- Holds the bearings and the servo that turn a robot's head. Datum: the top of a 3 mm plate, on the turning axis; x points to the servo.
- Plate: a central hole of 44 mm. M6 threads below it at (28.3, 28.3), (−28.3, 28.3) and (−28.3, −28.3).
- Two bearings 25 × 37 × 7 mm, the upper one's top face 36 mm up. An 18 mm spacer lies between them.
- Gear wheel on the spindle: lower face 48 mm up. The servo's pinion runs 40 mm from the axis, its lower face 12 mm above the underside of the servo's ears.
- Servo: case 40.4 × 20 mm, its output 10.1 mm from the near end. Ear holes 49.5 × 10 mm. The case hangs 26.7 mm below the ears. Its lead leaves the near end 22 mm below them.
- End stop: a hardened 5 mm pin at (−23.5, 0). A hand can load it with 640 N, 14.5 mm above the bearings' top face.
- A 60 N push on the head gives 23.5 N m at the upper bearing.
- 100 a year.

Gear centres and bearing seats must agree, so one block of 6061 carries both, and they are milled in one holding.

The ears must lie 48 − 12 = 36 mm up, level with the bearings' top. The barrel is therefore 36 mm high. One ear rests on it, the other on a 10 × 22 mm pillar beyond the servo. M4 threads there set the 40 mm centre distance.

A 37 mm bore takes bearings and spacer, above a 4 mm floor with a 34 mm hole that backs only the lower outer ring. The bearing centres are 25 mm apart, so 23.5 N m loads them with about 1 kN.

A flange 8 mm thick takes three M6 screws, and a 43.8 mm spigot centres it in the plate. A groove 10 mm high in the barrel's side passes the servo's lead.

The stop pin is pressed 13 mm deep. Peak pressure at the hole's mouth is 640/(5 × 13) × (4 + 6 × 14.5/13) = 105 MPa, well below yield. Four M3 threads hold a bearing cap.

The model, in CadQuery:

```python
"""Pan housing."""

import math
import cadquery as cq

PITCH = {2.5: 0.45, 3: 0.5, 4: 0.7, 5: 0.8, 6: 1}  # ISO 261 coarse
CLEAR = {2.5: 2.9, 3: 3.4, 4: 4.5, 5: 5.5, 6: 6.6}  # ISO 273 medium
LEAD_IN = 0.5
COLUMN_D, COLUMN_WALL = 50, 3
COLUMN_BORE = COLUMN_D - 2 * COLUMN_WALL
CLAMP_PCD = 80
MODULE = 1
WHEEL_TEETH = 60
PINION_TEETH = 20
CENTRES = MODULE * (WHEEL_TEETH + PINION_TEETH) / 2
SERVO_L = 40.4
SERVO_AXIS = 10.1
SERVO_HOLES = (49.5, 10)
SERVO_MID = SERVO_L / 2 - SERVO_AXIS
SERVO_BOSS_DOWN = 22
LEAD_GROOVE = (7.5, 10)
PAN_BEARING = (25, 37, 7)
HOUSING_W, HOUSING_FLANGE, HOUSING_H, HOUSING_D, HOUSING_R, HOUSING_FLOOR, HOUSING_HOLE = 76, 8, 36, 54, 20, 4, 34
PILLAR_L, PILLAR_W, SERVO_GAP = 10, 22, 0.9
BEARING_CAP_PCD = 46
PAN_PIN_D = 5
PAN_PIN_R = 23.5
PAN_PIN_IN = 13
PAN_PIN_HOLE = PAN_PIN_D - 0.03
SIDES = (1, -1)


def polar(r, degrees):
    return r * math.cos(math.radians(degrees)), r * math.sin(math.radians(degrees))


def grid(w, h, x=0, y=0):
    """The corners of a rectangle about x, y."""
    return [(x + a * w / 2, y + b * h / 2) for a in SIDES for b in SIDES]


def ring(pcd, x=0, y=0):
    """Four places on a pitch circle, between the axes."""
    return [(x + u, y + v) for u, v in (polar(pcd / 2, 45 + 90 * k) for k in range(4))]


CLAMP_XY = ring(CLAMP_PCD)[:3]  # the fourth place, at (28.3, -28.3), has no thread below it
SERVO_XY = grid(*SERVO_HOLES, SERVO_MID)
PAN_SERVO_XY = [(CENTRES + x, y) for x, y in SERVO_XY]

SERVO_NEAR = CENTRES - SERVO_AXIS - SERVO_GAP
SERVO_FAR = CENTRES - SERVO_AXIS + SERVO_L + SERVO_GAP
SPIGOT_D, SPIGOT_H, SERVO_THREAD, PAN_PIN_DRILL = COLUMN_BORE - 0.2, 2.5, 8, 4.8
TOP = cq.Workplane("XY", origin=(0, 0, HOUSING_H))


def tapped(part, m, depth, places):
    """A blind thread at each place, its core drilled three pitches deeper."""
    return (
        part.copyWorkplane(TOP)
        .pushPoints(places)
        .hole(m, depth)
        .copyWorkplane(TOP)
        .pushPoints(places)
        .hole(m - PITCH[m], depth + 3 * PITCH[m])
    )


arm = (
    cq.Workplane("XY")
    .box(SERVO_FAR + PILLAR_L, PILLAR_W, HOUSING_FLANGE, centered=(False, True, False))
    .edges("|Z")
    .fillet(2)
)
flange = (
    cq.Workplane("XY")
    .box(HOUSING_W, HOUSING_W, HOUSING_FLANGE, centered=(True, True, False))
    .edges("|Z")
    .fillet(10)
    .union(arm)
    .edges("|Z")
    .edges(
        cq.selectors.BoxSelector(
            (HOUSING_W / 2 - 1, -PILLAR_W / 2 - 1, 0),
            (HOUSING_W / 2 + 1, PILLAR_W / 2 + 1, HOUSING_FLANGE),
        )
    )
    .fillet(7)
    .copyWorkplane(cq.Workplane("XY", origin=(0, 0, HOUSING_FLANGE)))
    .pushPoints(CLAMP_XY)
    .hole(CLEAR[6])
)

# the servo's ears lie on the barrel and on a pillar
barrel = (
    cq.Workplane("XY")
    .box(2 * SERVO_NEAR, HOUSING_D, HOUSING_H, centered=(True, True, False))
    .edges("|Z")
    .fillet(HOUSING_R)
)
pillar = (
    cq.Workplane("XY")
    .box(PILLAR_L, PILLAR_W, HOUSING_H, centered=(False, True, False))
    .edges("|Z")
    .fillet(2)
    .translate((SERVO_FAR, 0, 0))
)
spigot = cq.Workplane("XY").circle(SPIGOT_D / 2).extrude(-SPIGOT_H)

housing = (
    flange.union(barrel)
    .union(pillar)
    .union(spigot)
    .copyWorkplane(TOP)
    .pushPoints([(0, 0)])
    .cboreHole(HOUSING_HOLE, PAN_BEARING[1], HOUSING_H - HOUSING_FLOOR)
    .edges(cq.selectors.NearestToPointSelector((0, 0, HOUSING_H)))
    .chamfer(LEAD_IN)
)

# room for the servo's lead, as the servo slides in from the front
housing = housing.cut(
    cq.Workplane("XY")
    .box(2 * LEAD_GROOVE[0], HOUSING_D, LEAD_GROOVE[1])
    .translate((SERVO_NEAR, 0, HOUSING_H - SERVO_BOSS_DOWN))
)

housing = tapped(housing, 4, SERVO_THREAD, PAN_SERVO_XY)
housing = tapped(housing, 3, SERVO_THREAD, ring(BEARING_CAP_PCD))
housing = (
    housing.copyWorkplane(TOP)
    .pushPoints([(-PAN_PIN_R, 0)])
    .hole(PAN_PIN_HOLE, PAN_PIN_IN + 1)
    .copyWorkplane(TOP)
    .pushPoints([(-PAN_PIN_R, 0)])
    .hole(PAN_PIN_DRILL, PAN_PIN_IN + 3)
)

result = housing
```
